Twelve of these carry the six drawers of a steel cabinet, so 240,000 a year are needed, and one shape should serve left and right. Measure x inward from the side wall's inner face and y from mid-depth. The drawer has a runner on each side, its outer edge at x 18.3, and its side stands at x 24.8. Its rear end rises 17.4 mm above the runner's underside and must be held down. At full stroke the runner presses down with 27 N at the front mouth, and the rear end presses up with 12 N. Hollow posts fill x 0 to 13.9 from y ±183 outward; their inner faces have slits 1.2 mm high, reaching to y ±190.5, to rest in. A rubber bumper with a 10 mm neck, for sheet about 1 mm thick, must hang at x 18.3, 167 mm ahead of mid-depth, and come out by hand.

The drawer pushes down at the mouth and up further in, so the section is a channel, folded from 0.8 mm DC01. The running flange is 23.8 mm wide and ends 1 mm from the drawer's side, which it steers. An 8 mm lip turned down along that edge stiffens it where it overhangs the post. The upper flange leaves 18.4 mm inside, 1 mm more than the drawer's rear end needs, and a 13 mm electrode can reach the web to spot weld it to the wall.

Web and upper flange stop at y ±182, short of the posts. Only the running flange and its lip go on to ±190, the flange into the slits, so the post takes the mouth load rather than the welds.

A 10 mm keyhole with a 9 mm throat, open to the flange's edge, holds the bumper's neck. Keyholes at both ends let one part serve both hands. A progressive die makes it; two 4 mm holes locate it there and in the welding fixture.

CAD program (OpenSCAD, mm):

```openscad
// Guide.

$fn = 96;

WIDTH = 280;
DEPTH = 410;
PANEL_T = 0.6;
STIFF_T = 0.8;
BEND_R = 0.8;
RELIEF_D = 0.5;
FIT = 0.5;  // between two panels: room for the coat and the scatter of the bends
CASE_X = WIDTH / 2 - PANEL_T - FIT;
CASE_Y = DEPTH / 2 - 2;  // the cap's front and the back's screws make up the depth
WALL_X = CASE_X - PANEL_T;
POST_D = 20;
BAY_Y = CASE_Y - POST_D;
FRONT_D = 10;
TRAY_X = 113.5;
SIDE_PLAY = 1;
BUFFER_GIVE = 3;
RUNNER_X = TRAY_X + 6.5;
// a 13 mm electrode reaches the web
GUIDE_H = 20;
GUIDE_TOP_W = 22;
GUIDE_LIP = 8;
GUIDE_W = WALL_X - TRAY_X - SIDE_PLAY;
// half lengths of running flange and web
GUIDE_Y = CASE_Y - FRONT_D - BUFFER_GIVE;
WEB_Y = BAY_Y - 1;
// holes for the die's pilots and the welding fixture
PILOT_D = 4;
PILOT_Y = 130;
NECK_D = 10;
BUFFER_X = RUNNER_X;
BUFFER_Y = WEB_Y - 15;
THROAT_W = NECK_D - 1;

eps = 0.01;

// How far a relief reaches from the outside of a bend.
function corner(t) = t + BEND_R + RELIEF_D;

OUTER_R = BEND_R + STIFF_T;

// Points of a quarter bend about c, from angle a to angle b.
function bend(c, r, a, b) =
    let (n = $fn / 4)
    [for (i = [0 : n]) c + r * [cos(a + (b - a) * i / n), sin(a + (b - a) * i / n)]];

module profile() {
    top = [OUTER_R, GUIDE_H - OUTER_R];
    bottom = [OUTER_R, OUTER_R];
    lip = [GUIDE_W - OUTER_R, -BEND_R];

    polygon(concat(
        [[GUIDE_TOP_W, GUIDE_H]],
        bend(top, OUTER_R, 90, 180),
        bend(bottom, OUTER_R, 180, 270),
        bend(lip, BEND_R, 90, 0),
        [[GUIDE_W - STIFF_T, -GUIDE_LIP], [GUIDE_W, -GUIDE_LIP]],
        bend(lip, OUTER_R, 0, 90),
        bend(bottom, BEND_R, 270, 180),
        bend(top, BEND_R, 180, 90),
        [[GUIDE_TOP_W, GUIDE_H - STIFF_T]]
    ));
}

// only the running flange goes on, into the post's slit
module end_cut() {
    translate([-eps, WEB_Y, -eps])
        cube([corner(STIFF_T) + eps, GUIDE_Y - WEB_Y + eps, GUIDE_H + 2 * eps]);
    translate([-eps, WEB_Y, GUIDE_H / 2])
        cube([GUIDE_W + eps, GUIDE_Y - WEB_Y + eps, GUIDE_H]);
}

// keyhole for the buffer
module keyhole() {
    translate([WALL_X - BUFFER_X, BUFFER_Y, GUIDE_H - STIFF_T - eps])
        linear_extrude(STIFF_T + 2 * eps) {
            circle(d = NECK_D);
            translate([0, -THROAT_W / 2])
                square([NECK_D, THROAT_W]);
        }
}

module pilot() {
    translate([-eps, PILOT_Y, GUIDE_H / 2])
        rotate([0, 90, 0])
            cylinder(h = STIFF_T + 2 * eps, d = PILOT_D);
}

// A channel with a lip under its running flange, alike at both ends so that it serves both hands
module guide() {
    difference() {
        rotate([90, 0, 0])
            linear_extrude(2 * GUIDE_Y, center = true)
                profile();

        for (side = [0, 1])
            mirror([0, side, 0]) {
                end_cut();
                keyhole();
                pilot();
            }
    }
}

guide();
```
